On a steered wheel unit, the motor's leads are clamped to an arm that turns 90° each way with them, so that steering never pulls at their plugs. Two posts with M6 threads stand 15 mm to either side of the centreline, 32 mm along it from the steering axis. The clamp lies along the centreline, 12 mm wide, from 34 to 89 mm from the axis; its M5 screws sit at 39 and 84 mm. Clamp and screw heads stand 19 mm high. A fixed trough lies 1.5 mm below the post tops, a deck comes down to 25 mm above them, and fixed parts begin 95 mm from the axis. The load is only the drag of the leads, indoors. The yearly need is 50.

Height decides this piece: 25 mm less the clamp's 19 mm leaves 6 mm. A flat plate of 4 mm S235 fits with 2 mm to spare and gives the clamp's M5 screws 4 mm of thread, enough for the light drag of the leads. It is laser cut, drilled, tapped, tumbled and zinc plated.

The root is 44 mm wide to take both posts, with 6.6 mm holes. Toward the clamp it narrows to 16 mm, which still leaves 2 mm beside the clamp on each side.

The tip ends 90 mm from the axis and so passes the fixed parts with 5 mm to spare. All corners are rounded, R3 at the tip and R6 to R10 elsewhere.

The part in build123d (millimetres):

```python
"""Lead arm."""

from build123d import *

LOOP_START = (6, -64)
LEAD_CLAMP = (12, 8)
LEAD_CLAMP_SCREWS = (-25, 20)
ARM_POSTS = [(15, -32), (-15, -32)]
LEAD_ARM = 4
CLEAR = {3: 3.4, 4: 4.5, 5: 5.5, 6: 6.6, 8: 9, 10: 11, 12: 13.5}
CUT = Mode.SUBTRACT


def holes(d, spots):
    """Round holes in the open sketch."""
    with Locations(*spots):
        Circle(d / 2, mode=CUT)


def outline(*corners):
    """A face through corners (x, y), or (x, y, radius) where the corner is rounded."""
    with BuildSketch() as sketch:
        points = [c[:2] for c in corners]
        turn = sum(a[0] * b[1] - a[1] * b[0] for a, b in zip(points, points[1:] + points[:1]))
        Polygon(*(points if turn > 0 else points[::-1]), align=None)
        for c in corners:
            if len(c) > 2:
                fillet(sketch.vertices().sort_by_distance((*c[:2], 0))[0], c[2])
    return sketch.sketch


ARM_CLAMP = (LOOP_START[0] - LEAD_CLAMP[0] / 2, LOOP_START[1])

(post_x, post_y), (x, y) = ARM_POSTS[0], ARM_CLAMP
edge, tip = LEAD_CLAMP[0] / 2 + 2, y - LEAD_CLAMP_SCREWS[1] - 6
half = [(edge, tip, 3), (edge, post_y - 21, 10), (post_x + 7, post_y - 7, 6), (post_x + 7, post_y + 7, 6)]
with BuildPart() as arm:
    with BuildSketch():
        add(outline(*half, *[(-u, v, r) for u, v, r in half[::-1]]))
        holes(CLEAR[6], ARM_POSTS)
        holes(5, [(x, y - across) for across in LEAD_CLAMP_SCREWS])
    extrude(amount=LEAD_ARM)

result = arm.part
```
